A hand-turned pinion, which tensions a conveyor's belt, needs a bearing at each end. Distances are from the conveyor's centreline, outward.

The frame's wall, from 68 to 72 mm, has a 13.5 mm bore. The pinion's 8 mm journal ends at 70.8 mm, with a 0.4 mm chamfer, and its gear face stands at 67.8 mm. Further out, a steel bar slides in the frame's slot: its back is at 73.5 mm, and its end comes within 5 mm of the pinion's axis. The slot's lips, from 78.5 to 81 mm, stand only 8 mm apart, but the 13.5 mm bore runs through them too. At 81 mm lies the head plate, with a slot 6.7 mm wide on that face. Through this slot the fitter pushes a 5 mm hexagon key, 5.8 mm over its corners, and must find the pinion's socket without seeing it.

The journal presses with up to 290 N, turning slowly a few times a year. Nobody lubricates it in service. Order quantity is 4,000 a year.

Acetal runs dry on steel, and at 290 / (8 x 2.4) = 15 MPa and hand speed it is not overloaded. The bush is turned from rod, because turning holds the press fit closer than moulding.

Its body is 13.64 mm across for the 13.5 mm bore. Pressing it in closes the 8.3 mm hole to about 8.15 mm, which leaves the journal free. The body is 4.7 mm long and so stays 0.8 mm behind the sliding bar.

From there a slim nose runs out to 80.6 mm. Its 6.2 mm hole leads the key straight into the socket. It is 8.5 mm across, so the bar's end passes it with 0.75 mm to spare. It is also wider than the head plate's slot: if the press fit ever loosens, the bush moves 0.4 mm and stops against the plate.

The model, in FreeCAD:

```python
"""Pinion bush. Its nose leads the key to the pinion, and keeps the bush captive behind the head plate.

z = 0 lies on the inner face of the frame's wall, 68 from the conveyor's centreline; +z points outward.
"""

import FreeCAD as App
import Part
from FreeCAD import Vector

LEAD_IN = 0.4
FRAME_X = 81
PINION_D = 8
PINION_HOLE = 13.5
RACK_W = 9
RACK_X = 62
CHANNEL_W = RACK_W + 3
BUSH_X, BUSH_L, BUSH_PLAY, PINION_JOURNAL = RACK_X + CHANNEL_W / 2, 4.7, 0.2, 3
BUSH_D, BUSH_BORE, BUSH_DEPTH = PINION_HOLE + 0.14, PINION_D + BUSH_PLAY + 0.1, PINION_JOURNAL + BUSH_PLAY  # pressing it in closes the bore by 0.15
BUSH_NOSE_D, BUSH_NOSE_BORE, BUSH_NOSE_END = 8.5, 6.2, FRAME_X - BUSH_X - 0.4


r, bore, nose, way = BUSH_D / 2, BUSH_BORE / 2, BUSH_NOSE_D / 2, BUSH_NOSE_BORE / 2
piece = Part.makeCone(r - LEAD_IN, r, LEAD_IN)
piece = piece.multiFuse([
    Part.makeCylinder(r, BUSH_L - LEAD_IN, Vector(0, 0, LEAD_IN)),
    Part.makeCylinder(nose, BUSH_NOSE_END),
])
piece = piece.cut(Part.makeCylinder(way, BUSH_NOSE_END + 2, Vector(0, 0, -1)))
piece = piece.cut(Part.makeCylinder(bore, BUSH_DEPTH + 1, Vector(0, 0, -1)))

result = piece.removeSplitter()
Part.show(result)
```
